A robot's neck comes out of its torso through an opening 160 mm wide and 104 mm deep with round ends, and this gap needs a fixed collar. Heights are from the plate that carries the neck, positions from the neck's vertical axis. The torso's shells end at 24 mm beside the neck, and slope down 1.5 degrees to front and rear. The plate has M4 threads 68 mm to each side. A 54 mm servo stands on it up to 47 mm, and above that a bracket within 35 mm of the axis turns 90 degrees each way. Its wires turn with it, and above 70 mm height they reach 45 mm from the axis. Two cables, 4 and 2 mm thick, come up 44 mm left and 36 mm behind. When the head bows, its chin sweeps down to 34 mm height at 65 mm from the axis, at any turn of the neck. The level head's lower edge lies at 94 to 105 mm, and the servo that nods it reaches down to 82 mm. The collar keeps out dust and fingers; 100 a year are needed.

The chin decides the shape. Beyond the neck itself the collar must stay low, so its brim is 5 mm thick and ends just under 30 mm, which leaves 4 mm below the chin. The brim measures 176 x 118 mm and overlaps the opening by 7 to 8 mm, and by up to 14 mm at its corners. It stays clear of the shells, by 1 mm at the sides and 2.5 mm in front and behind, so it rests on its own feet.

Those feet are two 13 mm posts down to the plate. The M4 heads sit deep inside them, 4 mm above the plate, so short screws do.

A sleeve with 2.5 mm walls, a little over 2 mm at the thinnest, rises from the brim and flares from 88 to 105 mm, up to 81 mm height. It hides the lower servo and the bracket's foot, and ends 1 mm below the head's servo. A 15 mm hole in the brim passes both cables outside the sleeve.

The collar alone doesn't keep fingers out: 13 to 24 mm of height stay open between the sleeve's rim and the level head's edge, and more on one side when the head nods, so a finger can get into the sleeve and be caught there by the turning bracket. Before the collar is made, the neck needs a disc that closes the sleeve and turns with the bracket. It is a piece of its own, asked of the bracket's designer: 94 mm across and 2 mm thick, clipped to the bracket with its top at 79 mm height. A slot of 8 x 49 mm lets it down over the bracket's upright, and a notch 8 mm wide, from 35 mm off the axis out to the edge, takes the wires. It goes in after the collar, whose bore narrows to 83 mm at the brim and wouldn't pass over it, and before the head. It turns in the sleeve with 2 mm of air all round. A finger can still touch the bracket above the disc, but there bracket, disc and head turn as one and don't trap it.

The nodding head still can: leaning back 25 degrees, its rear edge comes within 7 mm of the sleeve, and bowed, its chin within 4 mm of the brim. So the designer of the neck's control is asked to hold the servo that nods it, which gives 8 N m at peak, to 4 N m. That is 60 N at the rear edge, 67 mm from the servo's axis, and 40 N at the chin, 100 mm from it, where a finger may be squeezed with 140 N. The model below holds only the collar; the disc and this limit are both still lacking. Until the disc is in, the need to keep fingers out is missed, and until both are there, the neck mustn't turn or nod with people near.

Flare, brim and posts in one piece suit sintered PA12, painted black.

The part in CadQuery (millimetres):

```python
"""Neck collar. Heights count from the robot's floor, so the top of the neck's plate is at 1406 (NECK_Z); the robot faces +y, and its left is -x."""

import cadquery as cq

WAIST_Z = 1126
CLEARANCE = {3: 3.4, 4: 4.5, 5: 5.5, 6: 6.6, 8: 9, 10: 11}
CAP_HEAD = {3: 5.5, 4: 7, 5: 8.5, 6: 10, 8: 13, 10: 16}  # ISO 4762
FRAME_T = 10
WAIST_FLANGE = (144, 12, 10)
WAIST_PLATE_Z = WAIST_Z + WAIST_FLANGE[1] + WAIST_FLANGE[2]
FRAME_Z = (WAIST_PLATE_Z + FRAME_T, 1398)
NECK_PLATE_T = 8
NECK_Z = FRAME_Z[1] + NECK_PLATE_T
TORSO = [(1125, 129, -80, 86, 4.5), (1200, 131, -84, 106, 4.5), (1250, 133, -87, 121, 4.2), (1295, 137, -88, 128, 4), (1340, 143, -88, 126, 4), (1375, 143, -86, 116, 4), (1430, 136, -82, 102, 4)]
COLLAR, COLLAR_SCREW_X = (176, 118, 5), 68
NECK = [(88, 1435), (92, 1455), (100, 1475), (105, 1487)]  # diameter, height
SIDES = (-1, 1)

NECK_CABLE_AT = (-44, -36)


def collar_screws(z):
    return cq.Workplane("XY", origin=(0, 0, z)).pushPoints([(side * COLLAR_SCREW_X, 0) for side in SIDES])


def make_neck_collar():
    """A brim that stands on two posts just clear of the shoulders, and the sleeve in which the neck turns."""
    top = TORSO[-1][0] + 0.8
    brim_top = top + COLLAR[2]
    brim = (
        cq.Workplane("XY", origin=(0, 0, top))
        .box(*COLLAR, centered=(True, True, False))
        .edges("|Z")
        .fillet(44)
        .faces(">Z")
        .edges()
        .fillet(COLLAR[2] - 1)
    )

    skin = [(d / 2, z) for d, z in NECK]
    sleeve = (
        cq.Workplane("XZ")
        .moveTo(*skin[0])
        .spline(skin[1:], includeCurrent=True)
        .lineTo(0, NECK[-1][1])
        .lineTo(0, NECK[0][1])
        .close()
        .revolve(360, (0, 0, 0), (0, 1, 0))
    )
    bore = (
        cq.Workplane("XZ")
        .polyline([(0, top), ((NECK[0][0] - 5) / 2, top), *(((d - 5) / 2, z) for d, z in NECK), (0, NECK[-1][1])])
        .close()
        .revolve(360, (0, 0, 0), (0, 1, 0))
    )

    posts = collar_screws(NECK_Z).circle(6.5).extrude(top + 1 - NECK_Z)
    screw_holes = collar_screws(NECK_Z).circle(CLEARANCE[4] / 2).extrude(brim_top - NECK_Z)
    head_holes = collar_screws(NECK_Z + 4).circle((CAP_HEAD[4] + 1) / 2).extrude(brim_top - NECK_Z)
    cable_hole = cq.Workplane("XY", origin=(0, 0, top)).center(*NECK_CABLE_AT).circle(15 / 2).extrude(COLLAR[2] + 1)

    return brim.union(sleeve).cut(bore).union(posts).cut(screw_holes).cut(head_holes).cut(cable_hole)


result = make_neck_collar()
```
